- Anchors the fixed end of a cable drag chain; 50,000 a year.
- Datum: the pivot axis of the first link, which must snap in lengthwise and then turn freely.
- The link's plates measure 23.8 mm overall. Their 6.7 mm pins measure 27.8 mm over the tips, bevelled to 26 mm at the leading edge. Outside the plates the link leaves a recess of 9.8 mm radius about the axis, in which the bracket's cheeks must turn.
- Its nose reaches 8.5 mm past the axis. A level underside, 2.5 mm below the axis, must land at 0 degrees. A 30 degree flat, 6 mm out, must land at 30 degrees.
- The links' backs lie 9.5 mm above the axis and must clear the mount.
- Mount: two tapped M3 holes, 8 mm apart along the chain, for ISO 10642 screws.
- Three 6 mm cables pass over the screws and are tied here with 2.5 or 3.6 mm ties.
- Loads: 25 N pull, 0.26 N·m against the straight stop.
- -40 to +80 °C.

The bracket must hold a joint true and stay stiff under two screws, so I mould it in PA6 with 30% glass.

- **Joint:** the cheeks are 1.9 mm thick and 24.2 mm apart, which leaves 0.2 mm beside each plate. From 5.5 mm out toward the chain they flare by 15 degrees to about 26.3 mm, so the bevelled pins can enter.
- **Holes:** 7 mm, set 0.15 mm low. The pin bears on top just as the nose lands on the ledge, 2.5 mm below the axis.
- **Second stop:** a shoulder 6 mm from the axis.
- **Floor:** 2.5 mm thick, with its face 10 mm from the axis, so the links clear the mount by 0.5 mm. Countersinks of 6.9 mm hide the heads.
- **Channel:** open opposite the floor, for the screwdriver and a straight draw. Behind the joint it is 22 mm wide.
- **Ties:** two teeth stand 1.5 mm off the mount, with tips widened to 6 mm.

The model, in FreeCAD:

```python
"""Hole bracket."""

from math import cos, radians, tan
import FreeCAD as App
import Part
from FreeCAD import Vector

PITCH = 20
WIDTH = 28
HEIGHT = 19
INNER_WIDTH = 20
PLATE = 1.9  # each half of a stepped side plate
SEAM = 0.3  # gap round the eye and the beak, and so the overtravel of the snap
NOSE = 6  # from the pin to the slanted flat of the inset plate
BEAK = 8.5  # from the pin to the round tip above that flat
LEDGE = 2.5  # from the pin down to the ledge on which the beak lands
DRAFT = 0.5
BEVEL = 15  # lead-in on the pin's front half and inside the eye's tip
RAMP = 5.5  # from the pivot to the lead-in of the eye
HOLE_D = 7
PIN_PLAY = 0.3  # on the diameter
ROOT_R = 0.8  # inside corners that carry load
BRACKET = 25.5  # from the pivot to the end of the cheeks
FLOOR_FROM = 6.5  # from the pivot to the floor's ends on top of the cheeks; between them the mouth cuts it back to about 9.4
FLOOR = 2.5  # also the teeth
STAND_OFF = 0.5  # keeps the links off the mount
CHEEK = 3  # behind the joint
CHEEK_FROM = 12
SHUT_OFF = 3  # draft where steel closes on steel
SCREW_D = 3.4  # ISO 273 clearance hole for M3
SINK_D = 6.9  # 90 degree countersink: the head of an ISO 10642 M3 lies below the floor
SCREW_END = 4
SCREW_PITCH = 8
WINDOW_LENGTH = 6
WINDOW_HEIGHT = 13
WINDOW_END = 2
COMB = 16  # beyond the cheeks
TOOTH_LIFT = 1.5  # room for a cable tie between the teeth and the mount
TOOTH_LENGTH = 11
TOOTH_WIDTH = 3.5
TOOTH_PITCH = 7.5
TIP_LENGTH = 1.5
TIP_WIDTH = 6
TOOTH_R = 0.4
SLOPE = tan(radians(DRAFT))
TOP = HEIGHT / 2
MOUNT = TOP + STAND_OFF  # the brackets' mounting face
INNER = INNER_WIDTH / 2
OUTSET = WIDTH / 2 - PLATE  # inner face of the outset plate
POCKET = BEAK + SEAM  # from the pivot to the back of the beak's pocket
HOLE_DROP = PIN_PLAY / 2
REACH = 2 * PITCH  # past both ends of the cheeks


def prism(points, direction):
    """A closed polygon, extruded."""
    corners = [Vector(*p) for p in points]
    return Part.Face(Part.makePolygon(corners + corners[:1])).extrude(direction)


def edges_along(shape, axis):
    """The straight edges parallel to an axis."""
    found = []
    for edge in shape.Edges:
        span = edge.Vertexes[-1].Point - edge.Vertexes[0].Point
        if span.Length > 1e-6 and abs(span.dot(axis)) > 0.99999 * span.Length:
            found.append(edge)
    return found


def channel():
    """The room between a bracket's cheeks, drafted from the floor. It is as narrow as a link's passage at the joint, and wider behind."""
    depth = TOP + MOUNT
    lean = depth * SLOPE
    narrow = INNER + lean
    wide = WIDTH / 2 - (CHEEK - lean)
    front = prism(
        [(-REACH, -narrow, -TOP), (-REACH, narrow, -TOP), (-REACH, narrow - lean, MOUNT), (-REACH, lean - narrow, MOUNT)],
        Vector(REACH + CHEEK_FROM, 0, 0),
    )
    back = prism(
        [(CHEEK_FROM, -wide, -TOP), (CHEEK_FROM, wide, -TOP), (CHEEK_FROM, wide - lean, MOUNT), (CHEEK_FROM, lean - wide, MOUNT)],
        Vector(REACH, 0, 0),
    )
    # the steps are drafted too, with a slender cone at each corner
    for side in (-1, 1):
        y = side * narrow
        step = prism(
            [(CHEEK_FROM, y, -TOP), (CHEEK_FROM, y, MOUNT), (CHEEK_FROM + lean, y, MOUNT)],
            Vector(0, side * WIDTH, 0),
        )
        foot = Vector(CHEEK_FROM, y, -TOP)
        corner = Part.makeCone(0, lean, depth, foot, Vector(0, 0, 1), 90)
        if side > 0:
            corner.rotate(foot, Vector(0, 0, 1), -90)
        back = back.cut(step).cut(corner)
    return front.fuse(back)


def mouth(upper):
    """The hole bracket's room for the first link's nose, drafted away from the ledges: up for the beaks, or down along the shoulders."""
    way = 1 if upper else -1
    far = -LEDGE + way * HEIGHT
    back = POCKET if upper else NOSE
    back_far = back + HEIGHT * tan(radians(SHUT_OFF if upper else DRAFT))
    side_far = OUTSET + HEIGHT * SLOPE
    passage = prism(
        [(-REACH, -OUTSET, -LEDGE), (-REACH, OUTSET, -LEDGE), (-REACH, side_far, far), (-REACH, -side_far, far)],
        Vector(2 * REACH, 0, 0),
    )
    length = prism(
        [(-REACH, -WIDTH, -LEDGE), (back, -WIDTH, -LEDGE), (back_far, -WIDTH, far), (-REACH, -WIDTH, far)],
        Vector(0, 2 * WIDTH, 0),
    )
    room = passage.common(length)
    # the flare at the tips, drawn at its wide end and narrowing towards the ledges
    lead = tan(radians(BEVEL))
    narrowing = HEIGHT * SLOPE / cos(radians(BEVEL))
    knee = OUTSET + narrowing
    inner, outer = knee - RAMP * lead, knee + (REACH - RAMP) * lead
    for side in (-1, 1):
        flare = prism(
            [(-REACH, side * INNER, far), (0, side * INNER, far), (0, side * inner, far), (-REACH, side * outer, far)],
            Vector(0, -side * narrowing, -way * HEIGHT),
        )
        room = room.fuse(flare)
    return room.removeSplitter()


def comb():
    """Two teeth, cranked off the mounting face so that a cable tie passes behind them; the wide tips keep it on."""
    root, tip = BRACKET + COMB - TOOTH_LENGTH, BRACKET + COMB
    face = [(BRACKET, MOUNT), (root, MOUNT - TOOTH_LIFT), (tip, MOUNT - TOOTH_LIFT)]
    middle = TOOTH_PITCH / 2
    half = [
        (root - COMB, middle + TOOTH_WIDTH / 2),
        (tip - TIP_LENGTH, middle + TOOTH_WIDTH / 2),
        (tip - TIP_LENGTH, middle + TIP_WIDTH / 2),
        (tip, middle + TIP_WIDTH / 2),
        (tip, middle - TIP_WIDTH / 2),
        (tip - TIP_LENGTH, middle - TIP_WIDTH / 2),
        (tip - TIP_LENGTH, middle - TOOTH_WIDTH / 2),
        (root, middle - TOOTH_WIDTH / 2),
    ]
    outline = half + [(x, -y) for x, y in half[::-1]]
    plan = prism([(x, y, 0) for x, y in outline], Vector(0, 0, MOUNT))
    plan = plan.makeFillet(TOOTH_R, edges_along(plan, Vector(0, 0, 1)))
    side = [(x, z - FLOOR) for x, z in face] + face[::-1]
    crank = prism([(x, -WIDTH, z) for x, z in side], Vector(0, 2 * WIDTH, 0))
    return plan.common(crank)


def bracket_body():
    """Cheeks, floor and tie teeth."""
    inside = MOUNT - FLOOR
    y = -WIDTH / 2
    straight = Part.makePolygon([
        Vector(0, y, -TOP), Vector(BRACKET, y, -TOP), Vector(BRACKET, y, TOP), Vector(0, y, TOP),
    ])
    nose = Part.Arc(Vector(0, y, TOP), Vector(-TOP, y, 0), Vector(0, y, -TOP)).toShape()
    body = Part.Face(Part.Wire(straight.Edges + [nose])).extrude(Vector(0, WIDTH, 0))
    body = body.cut(channel())
    # floor
    floor = Part.makeBox(BRACKET - FLOOR_FROM, WIDTH, FLOOR, Vector(FLOOR_FROM, -WIDTH / 2, inside))
    body = body.fuse(floor).removeSplitter()
    # room for the neighbour's plates
    body = body.cut(mouth(upper=True)).cut(mouth(upper=False)).removeSplitter()
    # the floor is blended into the cheeks, and rounded where the cable runs onto it
    sides = []
    for edge in edges_along(body, Vector(1, 0, 0)):
        c = edge.CenterOfMass
        if CHEEK_FROM < c.x < BRACKET and abs(c.y) < OUTSET and abs(c.z - inside) < 0.01:
            sides.append(edge)
    front = []
    for edge in edges_along(body, Vector(0, 1, 0)):
        c = edge.CenterOfMass
        if POCKET < c.x < CHEEK_FROM and abs(c.y) < 1 and abs(c.z - inside) < 0.01:
            front.append(edge)
    body = body.makeFillet(ROOT_R, sides + front)
    for i in range(2):
        under_floor = Vector(BRACKET - SCREW_END - i * SCREW_PITCH, 0, inside)
        hole = Part.makeCylinder(SCREW_D / 2, 2 * FLOOR, under_floor)
        sink = Part.makeCone(SINK_D / 2, 0, SINK_D / 2, under_floor)
        body = body.cut(hole.fuse(sink))
    body = body.fuse(comb())
    # strap windows
    window = Part.makeBox(
        WINDOW_LENGTH, 2 * WIDTH, WINDOW_HEIGHT,
        Vector(BRACKET - WINDOW_END - WINDOW_LENGTH, -WIDTH, inside - ROOT_R - WINDOW_HEIGHT),
    )
    window = window.makeFillet(ROOT_R, edges_along(window, Vector(0, 1, 0)))
    return body.cut(window)


pivot = Part.makeCylinder(HOLE_D / 2, 2 * WIDTH, Vector(0, -WIDTH, -HOLE_DROP), Vector(0, 1, 0))
result = bracket_body().cut(pivot).removeSplitter()
Part.show(result)
```
